In a robot's swivel drive, a large gear turns the input sleeve of a hollow reducer, and the robot's cables pass up through its middle. Heights are from the sleeve's upper face, z = 0.

- Sleeve: flange Ø175.96, eight M8 on Ø156.
- Pinion: 22 teeth, module 3, 20°, z = -4 to 28, on fixed centres of 165 mm. The ratio is 4:1.
- Bearing above: 120 × 150 × 16, z = 30 to 46; its inner ring turns with the gear.
- A fixed cable tube, Ø100 outside, runs through the centre.
- The chamber round the teeth is Ø280, with its roof at z = 30.
- Torque 380 N·m peak, up to 750 rpm, in grease.
- Lost motion in the mesh under 0.15° at the gear.
- The works can't grind gear teeth.
- 300 a year.

Centres of 165 mm and a 4:1 ratio fix 88 teeth. At 380 N·m the tooth force is 380 / 0.132 = 2.9 kN. On a 28 mm face in case-hardened 16MnCr5 that is light, and the hard surface resists wear.

The teeth stay as hobbed and quenched, so they need room for distortion. I thin them by 0.13 mm, and with the same on the pinion the backlash is 0.26 mm, or 0.11° at the gear.

One turned piece does three jobs. A ground recess 3 mm deep sits over the sleeve's flange and centres the gear. The toothed disc takes eight M8 in counterbores 9 mm deep, so no head stands proud. A hub on top carries the bearing on a ground journal, 0.02 mm over Ø120 because that ring turns, against a Ø126 shoulder.

The Ø106 bore leaves 3 mm all round the fixed tube.

CAD program (build123d, mm):

```python
"""Swivel gear. Here the sleeve's upper face, the brief's z = 0, lies at z = 184."""

import math
from functools import cache
from typing import NamedTuple
from build123d import *

X, Y, Z = Vector(1, 0, 0), Vector(0, 1, 0), Vector(0, 0, 1)
LEAD_IN = 1
RING_PRESS = 0.02
DRILL_POINT, REAM_SHORT = 0.3, 0.5  # height of a 118 degree point, in diameters; a reamer stops short of it
PITCH = {3: 0.5, 4: 0.7, 5: 0.8, 6: 1, 8: 1.25, 10: 1.5, 12: 1.75, 16: 2}
TAP_DRILL = {3: 2.5, 4: 3.3, 5: 4.2, 6: 5, 8: 6.8, 10: 8.5, 12: 10.2, 16: 14}
CLEARANCE = {3: 3.4, 4: 4.5, 5: 5.5, 6: 6.6, 8: 9, 10: 11, 12: 13.5, 16: 17.5}
HEAD = {3: 5.5, 4: 7, 5: 8.5, 6: 10, 8: 13, 10: 16, 12: 18, 16: 24}  # ISO 4762
HEX_KEY = {3: 2.5, 4: 3, 5: 4, 6: 5, 8: 6, 10: 8, 12: 10, 16: 14}
COUNTERBORE = {5: 10, 6: 11, 8: 15, 10: 18, 12: 20, 16: 26}
SUNK_HEAD, SUNK_KEY = 2.24, {5: 3, 8: 5}  # ISO 10642; the head in diameters


def facing(at, up):
    """The plane through a point, with its normal along up."""
    up = Vector(up)
    return Plane(origin=at, x_dir=Y if abs(up.X) > 0.5 else X - up * up.X, z_dir=up)


def evenly(count, first=0):
    return tuple(first + 360 * k / count for k in range(count))


def polar(r, angle):
    return r * math.cos(math.radians(angle)), r * math.sin(math.radians(angle))


def spots(on, points):
    return tuple(on.from_local_coords((u, v, 0)) for u, v in points)


def ring(on, circle, angles):
    return spots(on, [polar(circle / 2, a) for a in angles])


class Holes(NamedTuple):
    """Like holes, drilled from their points along way; thread is the tapped length."""
    points: tuple
    way: Vector
    d: float
    depth: float
    size: int = 0
    thread: float = 0
    reamed: bool = False
    countersink: float = 0


def tapped(points, way, size, thread):
    return Holes(tuple(map(Vector, points)), way, TAP_DRILL[size], thread + 3 * PITCH[size], size, thread)


class Seat(NamedTuple):
    """A machined step: all above the plane, up to height, between the two outlines (diameters or circles)."""
    name: str
    on: Plane
    outer: float | tuple
    height: float
    inner: float | tuple = 0
    fit: str = ""  # "bore" and "spigot" are finished and get a lead-in; "behind" is cut from the other side


class Screws(NamedTuple):
    """A set of socket screws: their heads bear at the points, and they clamp grip. All go in with thread locker."""
    size: int
    length: float
    grip: float
    points: tuple
    way: Vector
    sunk: bool = False

    def moved(self, place):
        turn = Location((0, 0, 0), place.orientation)
        return self._replace(points=tuple((place * Pos(p)).position for p in self.points), way=(turn * Pos(self.way)).position)

    def through(self, above=0):
        return Holes(tuple(p - self.way * above for p in self.points), self.way, CLEARANCE[self.size], above + self.grip + 1, countersink=self.sunk * SUNK_HEAD * self.size)

    def tapped(self, beyond=0):
        thread = math.ceil(self.length - self.grip + 1.5 * PITCH[self.size]) + beyond
        return tapped([p + self.way * self.grip for p in self.points], self.way, self.size, thread)

    def counterbores(self, depth):
        return [Seat(f"counterbore for M{self.size}", facing(p, -self.way), COUNTERBORE[self.size], depth) for p in self.points]

    def copies(self, link=Location()):
        return [link * facing(p, -self.way).location * make_screw(self.size, self.length, self.sunk) for p in self.points]


class Gear(NamedTuple):
    module: float
    teeth: int
    low: float
    high: float

    @property
    def tip(self):
        return self.module * (self.teeth / 2 + 1)


BACKLASH = 0.13  # off each gear's teeth, so 0.26 in a mesh: room for the quench and for fixed centres
SWIVEL_GEAR = Gear(3, 88, 181, 209)
SWIVEL_SLEEVE = (106, 176, 172, 184)  # bore, flange, its two faces
SWIVEL_BEARING, SWIVEL_BEARING_Z = (120, 150, 16), 214
ROLL_GEAR = Gear(2, 78, 1097, 1115)
ROLL_SLEEVE = (54, 126, 1113, 1124)
SWIVEL_GEAR_SCREWS = Screws(8, 25, 16, ring(Plane.XY.offset(SWIVEL_SLEEVE[3] + 16), 156, evenly(8)), -Z)
ROLL_GEAR_SCREWS = Screws(6, 16, 9, ring(Plane.XY.offset(ROLL_SLEEVE[2] - 9), 108, evenly(6)), Z)


def tangents(circles):
    """The outward normal's angle along each straight of an outline that runs anticlockwise round circles; a negative radius is a hollow bend."""
    return [math.degrees(math.atan2(v1 - v0, u1 - u0) - math.acos((r0 - r1) / math.hypot(u1 - u0, v1 - v0)))
            for (u0, v0, r0), (u1, v1, r1) in zip(circles, (*circles[1:], circles[0]))]


def bends(circles):
    """Start, middle and end of the outline's arc on each circle."""
    normals, arcs = tangents(circles), []
    for k, (u, v, r) in enumerate(circles):
        sweep = (normals[k] - normals[k - 1]) % 360 - 360 * (r < 0)
        arcs.append([Vector(u, v) + Vector(polar(r, normals[k - 1] + sweep * share)) for share in (0, 0.5, 1)])
    return arcs


def outline(shape):
    """A sketch: a circle of that diameter, or the outline round circles."""
    with BuildSketch() as sketch:
        if isinstance(shape, tuple):
            arcs = bends(shape)
            with BuildLine():
                for before, arc in zip((arcs[-1], *arcs), arcs):
                    Line(before[2], arc[0])
                    ThreePointArc(*arc)
            make_face()
        else:
            Circle(shape / 2)
    return sketch.sketch


def polygon(points):
    """A sketch through points (u, v), rounded where a third number gives a radius."""
    with BuildSketch() as sketch:
        Polygon(*[p[:2] for p in points], align=None)
        for u, v, r in (p for p in points if len(p) > 2):
            fillet(sketch.vertices().sort_by_distance((u, v, 0))[0], r)
    return sketch.sketch


def spin(profile, on=Plane.XY, mode=Mode.ADD):
    """Revolves a half section (r, height) about the plane's normal."""
    revolve(on.location * Plane.XZ.location * polygon(profile), Axis(on.origin, on.z_dir), mode=mode)


def prism(sketch, on, amount, taper=0, mode=Mode.ADD):
    extrude(on.location * sketch, abs(amount), dir=on.z_dir * math.copysign(1, amount), mode=mode) if not taper else drafted(sketch, on, amount, taper, mode)


def drafted(sketch, on, amount, taper, mode):
    face = (on.location * sketch).face()
    extrude(face if face.normal_at().dot(on.z_dir) * amount > 0 else -face, abs(amount), taper=taper, mode=mode)


def drill(*sets):
    """Drills, taps and reams the sets of holes."""
    tools = []
    for holes in sets:
        r, thread = holes.d / 2, min(holes.thread, holes.depth)
        mouth = [(0, 1), (holes.size / 2, 1), (holes.size / 2, -thread), (r, -thread)] if thread else [(0, 1), (r, 1)]
        if holes.countersink:
            mouth[1:2] = [(holes.countersink / 2 + 1, 1), (mouth[1][0], mouth[1][0] - holes.countersink / 2)]
        with BuildPart() as bit:
            floor = -holes.depth - REAM_SHORT * holes.reamed
            spin([*mouth, (r, floor), (0, floor - DRILL_POINT * holes.d)])
        tools += [facing(p, -holes.way).location * bit.part for p in holes.points]
    add(tools, mode=Mode.SUBTRACT)


def machine(seats):
    """Cuts the steps, with a lead-in on each bore and spigot."""
    tools = []
    for seat in seats:
        with BuildPart() as cut:
            r, inner, top = seat.outer, seat.inner, seat.height
            if seat.fit == "bore":
                spin([(0, 0), (r / 2, 0), (r / 2, top - LEAD_IN), (r / 2 + LEAD_IN + 0.1, top + 0.1), (0, top + 0.1)])
            elif seat.fit == "spigot":
                spin([(inner / 2, 0), (r / 2, 0), (r / 2, top + 0.1), (inner / 2 - LEAD_IN - 0.1, top + 0.1), (inner / 2, top - LEAD_IN)])
            else:
                prism(outline(r), Plane.XY, top)
                if inner:
                    prism(outline(inner), Plane.XY, top, mode=Mode.SUBTRACT)
        tools.append(seat.on.location * cut.part)
    add(tools, mode=Mode.SUBTRACT)


def cut_teeth(gear):
    """Involute spur teeth of 20 degrees, with a gap on +x. The flanks stay as hobbed and hardened, not ground"""
    m, pitch = gear.module, gear.module * gear.teeth / 2
    base, root = pitch * math.cos(math.radians(20)), pitch - 1.25 * m
    involute = lambda r: math.sqrt(max(r * r / base / base - 1, 0)) - math.acos(min(base / r, 1))
    half_gap = lambda r: 90 / gear.teeth + math.degrees(BACKLASH / 2 / pitch + involute(r) - involute(pitch))
    foot = max(root + 0.5 * m, base)
    flank = [(root, 0.07 * m), polar(root + 0.14 * m, 0.72 * half_gap(foot)), *[polar(r, half_gap(r)) for r in (foot, (foot + pitch) / 2, pitch, pitch + m / 2, gear.tip + 0.1 * m)]]
    other = [(u, -v) for u, v in flank]
    with BuildPart(mode=Mode.PRIVATE) as gap:
        with BuildSketch(Plane.XY.offset(gear.low)):
            with BuildLine():
                Spline(*flank)
                Spline(*other)
                Line(flank[0], other[0])
                Line(flank[-1], other[-1])
            make_face()
        extrude(amount=gear.high - gear.low, dir=Z)
    add([Rot(0, 0, a) * gap.part for a in evenly(gear.teeth)], mode=Mode.SUBTRACT)


def centre_gear_profile(gear, sleeve, bearing, bearing_z, way):
    """way is 1 if the hub points up; the other face is recessed for the reducer's input sleeve."""
    bore, flange = sleeve[0] / 2, sleeve[1] / 2
    back, front, floor = (gear.low, gear.high, sleeve[3]) if way > 0 else (gear.high, gear.low, sleeve[2])
    shoulder, end = (bearing_z, bearing_z + bearing[2])[::way]
    journal = (bearing[0] + RING_PRESS) / 2
    return [(bore, floor), (flange, floor), (flange, back + way * 0.5), (flange + 0.5, back), (gear.tip, back), (gear.tip, front), (journal + 3, front), (journal + 3, shoulder),
            (journal, shoulder), (journal, end - way * 0.5), (journal - 0.5, end), (bore, end)]


SWIVEL_GEAR_PROFILE = centre_gear_profile(SWIVEL_GEAR, SWIVEL_SLEEVE, SWIVEL_BEARING, SWIVEL_BEARING_Z, 1)
GEAR_COUNTERBORE = {"swivel": SWIVEL_GEAR.high - SWIVEL_GEAR_SCREWS.points[0].Z, "roll": ROLL_GEAR_SCREWS.points[0].Z - ROLL_GEAR.low}


@cache
def make_screw(size, length, sunk):
    """ISO 4762, or ISO 10642 if it is sunk."""
    r, rim, tip = size / 2, (SUNK_HEAD * size if sunk else HEAD[size]) / 2, min(0.6, 0.12 * size)
    head = [(r, r - rim), (rim, 0), (0, 0)] if sunk else [(r, 0), (rim, 0), (rim, 0.9 * size), (rim - 0.09 * size, size), (0, size)]
    with BuildPart() as part:
        spin([(0, -length), (r - tip, -length), (r, tip - length), *head])
        with BuildSketch(Plane.XY.offset(head[-1][1])):
            RegularPolygon((SUNK_KEY if sunk else HEX_KEY)[size] / 2, 6, major_radius=False)
        extrude(amount=-(0.38 if sunk else 0.55) * size, mode=Mode.SUBTRACT)
    return part.part


gear = SWIVEL_GEAR
profile = SWIVEL_GEAR_PROFILE
screws = SWIVEL_GEAR_SCREWS
sunk = GEAR_COUNTERBORE["swivel"]

with BuildPart() as part:
    spin(profile)
    machine(screws.counterbores(sunk))
    drill(screws.through())
    cut_teeth(gear)

result = part.part
```
